Pivot for either end of the small link that drives a pressure gauge's movement. The same part serves both ends, and at one of them it also sets the gauge's span.

- Link: 0.8 mm thick, hole 3.5 mm; it must turn freely after tightening
- First place: a 3 mm thick brass lug, tapped M2x0.4 right through, its mouth countersunk to 2.6 mm
- Second place: a 1.6 mm thick sector with a slot 2.1 mm wide. The pivot slides along it by ±2 mm and is clamped with an M2 lock nut 2.2 mm high
- Room: the dial's back is 7.0 mm in front of the face that the pivot seats on
- Turned from behind with a screwdriver
- Side load: about 2 N from the link, estimated
- Dry, −40 to +60 °C
- Two per gauge, 40,000 a year

Tightening must clamp the pivot without pinching the link, so this is a shoulder screw. The shoulder is 1.0 mm long for a 0.8 mm link, which leaves 0.2 mm of end play. Its 3.4 mm diameter gives 0.1 mm of play in the link's hole. It also bridges the 2.1 mm slot with 0.65 mm on each side, and the 2.6 mm countersink with 0.4 mm all round.

The M2 shank is 4.5 mm long. Sector and lock nut take up 3.8 mm, so the thread comes through the nut by 0.7 mm. In the lug it reaches right through the 3 mm, and it stays 2.5 mm short of the dial.

The head is 5 mm wide, so it overlaps the link's hole by 0.75 mm, and 1.5 mm high with a slot 0.6 mm wide and 0.8 mm deep.

At 40,000 a year it is cold headed in brass with a rolled thread. The side load bends the thread's core with only 2 N × 0.5 mm / 0.34 mm³ = 3 MPa.

The part in build123d (millimetres):

```python
"""Span screw."""

from build123d import *

DRIVE_W, DRIVE_DEPTH = 0.6, 0.8  # screwdriver slots
END_PLAY = 0.1
STRIP = 0.8
LINK_EYE_D = 6.5
LINK_HOLE = 3.5
PIN_D = 2
SPAN_SCREW_L = 4.5
PIN_HEAD = [(LINK_HOLE - 0.1, STRIP + 2 * END_PLAY), (5, 1.5)]  # shoulder and head of both link pivots
DOWN = (Align.CENTER, Align.CENTER, Align.MAX)


def stepped(steps, z=0, lead=0, taper=0):
    """A round piece of (diameter, length) steps from z upward; the last narrows by taper, and both ends are chamfered by lead."""
    outline = [(0, z)]
    for d, length in steps:
        outline += [(d / 2, z), (d / 2, z + length)]
        z += length
    outline[-1] = ((d - taper * length) / 2, z)
    with BuildPart() as piece:
        with BuildSketch(Plane.XZ):
            Polygon(*dict.fromkeys(outline), (0, z), align=None)
        revolve(axis=Axis.Z)
        if lead:
            rims = piece.edges().filter_by(GeomType.CIRCLE).sort_by(Axis.Z)
            chamfer([rims[0], rims[-1]], lead)
    return piece.part


with BuildPart() as screw:
    add(stepped([(PIN_D, SPAN_SCREW_L), *PIN_HEAD], -SPAN_SCREW_L))
    with Locations(screw.faces().sort_by(Axis.Z)[-1]):
        Box(LINK_EYE_D, DRIVE_W, DRIVE_DEPTH, align=DOWN, mode=Mode.SUBTRACT)

result = screw.part
```
